Wet paint scraped off a belt runs along a gutter to the right. At the gutter's end we need something that carries it clear of the washer below, whose knobs reach 14 mm further right than the scraper's holder. A catch chute lies underneath, from 41 left to 299 right.

Measure from the lower front corner of the holder's right end: right, up along its face, and out from it. The face leans 25 degrees from plumb, with its foot outward. The holder is stainless, 12 thick and 76 high. A blade 3 thick lies on its face, sticks out 7 to the right and hangs 4 below the holder. The gutter ends 5 to the right and about 27 up, and reaches 26 out.

The load is only paint, and solvent is used for cleaning. 25 a year.

I use one piece of 2 mm 304, laser-cut and bent once, welded to the end of the stainless holder. A back plate continues the holder's face, and a lip along its lower edge forms the floor. Since the face leans, the floor tips back toward the plate and keeps the paint in the corner.

The plate reaches 100 mm to the right and drops 76 along the face. That is a real slope of about 33 degrees, steep enough for thick paint to creep down. The outfall ends some 86 mm beyond the washer's knobs and well inside the chute. The plate is 73 high: it reaches 68 up the holder's end, within the holder's 76, and 5 below it. The lip stands 22 mm out from the face.

The lip starts 2 mm to the right, under the blade's end, which occupies the first 7. It begins some 34 mm lower along the face than the gutter. Slow, thick paint won't carry across to a lip that starts clear of the blade. It runs down the blade's end and drips off 5 to 7 mm to the right, so a lip from 12 mm would miss it by about 5 mm and let it land on the washer's knob. That is why the plate's lower edge starts 5 mm below the holder: the lip then passes 2.5 mm under the blade and catches the drip. That still needs a trial with real paint.

The model, in FreeCAD:

```python
"""Spout. x runs right, y up along the holder's face, z out from it. The origin is on the plate's back, 2 behind the lower front corner of the holder's right end."""

import math

import FreeCAD as App
import Part
from FreeCAD import Vector

SHEET = 2
SPOUT_L, SPOUT_FALL, SPOUT_H = 100, 76, 68
SPOUT_DROP, LIP_X = 5, 2  # the lower edge starts this far below the holder, and the lip this far to the right, under the blade's end
UP = Vector(0, 0, 1)


def flange(a, b, t, leg):
    """Bends a flange from the edge a-b of a sheet on z = 0 that lies to the edge's left, seen from the flange's side. Leg: its straight length."""
    a, b = Vector(*a), Vector(*b)
    outer = 2 * t
    inner = outer - t
    out = (b - a).cross(UP)
    out.normalize()

    def point(y, z):
        return a + out * y + UP * z

    s = math.sqrt(0.5)
    profile = Part.Wire([
        Part.Arc(point(0, 0), point(outer * s, outer - outer * s), point(outer, outer)).toShape(),
        Part.LineSegment(point(outer, outer), point(outer, outer + leg)).toShape(),
        Part.LineSegment(point(outer, outer + leg), point(inner, outer + leg)).toShape(),
        Part.LineSegment(point(inner, outer + leg), point(inner, outer)).toShape(),
        Part.Arc(point(inner, outer), point(inner * s, outer - inner * s), point(0, t)).toShape(),
        Part.LineSegment(point(0, t), point(0, 0)).toShape(),
    ])
    return Part.Face(profile).extrude(b - a)


def plate(outline, t):
    points = [Vector(*p) for p in outline]
    return Part.Face(Part.makePolygon(points + points[:1])).extrude(UP * t)


part = plate([(0, -SPOUT_DROP), (SPOUT_L, -SPOUT_DROP - SPOUT_FALL), (SPOUT_L, SPOUT_H - SPOUT_FALL), (0, SPOUT_H)], SHEET)
lip = flange((LIP_X, -SPOUT_DROP - LIP_X / SPOUT_L * SPOUT_FALL), (SPOUT_L, -SPOUT_DROP - SPOUT_FALL), SHEET, 20)

result = part.fuse(lip).removeSplitter()
Part.show(result)
```
